A remote's infrared light must reach a receiver inside a toy robot's head, whichever way the robot faces. This part picks the light up on top of the head and brings it down. Depths are from the crown's surface.
- Crown: 3.0 mm vertical hole through about 3 mm of ABS
- Below it: a notch 3.8 mm wide in the visor's top wall, on the same axis
- Receiver: on a board whose top edge is 22.2 mm down; do not touch the board
- Seen from outside it should look like a small black button
- A child will pick at it: it must hold against 90 N of pull
- Indoor use; one for each of 100,000 robots a year

Light has to enter from all round, so the top is a shallow dome, 5.4 mm across and 1.6 mm high, standing clear of the crown. A stem 21.4 mm long leads down from it and stops 0.8 mm above the board's edge.

The material is polycarbonate with a dye that looks black but passes infrared. Dome and stem are one moulding, so no joint interrupts the light.

The first 2.5 mm of stem is 2.94 mm thick and straight, for glue in the 3 mm hole. That is about 23 mm² of bond, so 90 N shears it at 3.9 MPa. Below that the stem tapers to about 2.5 mm, which frees it from the mould and from the notch's sides. The dome's edge is only 0.4 mm high and lies on the crown, which gives a fingernail little to lift.

The model, in build123d:

```python
"""Crown stud."""

import math
from functools import cache
from build123d import *

BOSS_DRAFT = 0.6
LEAD_IN = 0.3
STUD_D = 5.4
STUD_PEG = 3
GLUE = 0.06
LIGHT_PIPE = 21.4  # the crown stud's stem leads a remote's light down to the receiver on the eye board


def slope(degrees):
    return math.tan(math.radians(degrees))


def dome(r, rim, crown, steps=6):
    """Points of a shallow arc, from the axis at crown out to radius r at rim."""
    big = (r * r + (crown - rim) ** 2) / (2 * (crown - rim))
    return [(r * k / steps, crown - big + math.sqrt(big * big - (r * k / steps) ** 2)) for k in range(steps + 1)]


def domed(r, rim, crown, rest):
    """A sketch to revolve: a shallow arc, and the points that lead from its rim back to the axis."""
    arc = Edge.make_three_point_arc(*((x, 0, h) for x, h in dome(r, rim, crown, 2)))
    return Face(Wire([arc, *Wire.make_polygon([(x, 0, h) for x, h in [(r, rim), *rest, (0, crown)]], close=False).edges()]))


@cache
def make_crown_stud():
    r, seat = (STUD_PEG - GLUE) / 2, 2.5
    tip = r - (LIGHT_PIPE - seat) * slope(BOSS_DRAFT)
    with BuildPart() as stud:
        revolve(domed(STUD_D / 2, 0.4, 1.6, [(STUD_D / 2, 0), (r, 0), (r, -seat), (tip, LEAD_IN - LIGHT_PIPE), (tip - LEAD_IN, -LIGHT_PIPE), (0, -LIGHT_PIPE)]), Axis.Z)
    return stud.part


result = make_crown_stud()
```
